We need the threaded piece that clamps a sheet-metal contact to its conductor. It lies inside the contact, a U-shaped bronze strip, and nobody can reach it with a spanner.

Datum: the U's floor, at its 5.5 mm screw hole. The legs are 11.8 apart inside, with 1.6 mm radii at the floor, and the U is 19 long and open at both ends. An M5 class 8.8 screw comes up through the floor and ends 5.6 above it. A meter blade comes down from above and stops 7.4 above the floor, so stay below that.

The piece must not turn while the screw is tightened, and it should spread the clamping force over the floor. Outdoor air, 200,000 a year.

A plain rectangle does the whole job: 9 x 16 x 5 mm, with one M5 thread in the middle.

It slides in from the open end of the U. When the screw turns it, its corners meet the legs, because its 18.4 mm diagonal cannot pass through 11.8. At 9 mm wide it covers the 8.6 mm flat of the floor and runs only 0.2 on to each corner radius.

The 5 mm thickness gives one diameter of thread, which suits a class 8.8 screw in mild steel. The screw ends 0.6 above it, so every thread is used, and the blade still clears the plate by 2.4.

It is cropped from bright flat wire of the finished width and thickness, so only the length is cut and nothing is wasted round the outline. Drilling, tapping and zinc plating finish it.

CAD program (FreeCAD, mm):

```python
"""Nut plate."""

import FreeCAD as App
import Part
from FreeCAD import Vector

NUT_W, NUT_L, NUT_T = 9, 16, 5
JAW_SCREW = (5, 0.8, 16)

plate = Part.makeBox(NUT_W, NUT_L, NUT_T, Vector(-NUT_W / 2, -NUT_L / 2, 0))
hole = Part.makeCylinder(JAW_SCREW[0] / 2, NUT_T + 2, Vector(0, 0, -1))

result = plate.cut(hole)
Part.show(result)
```
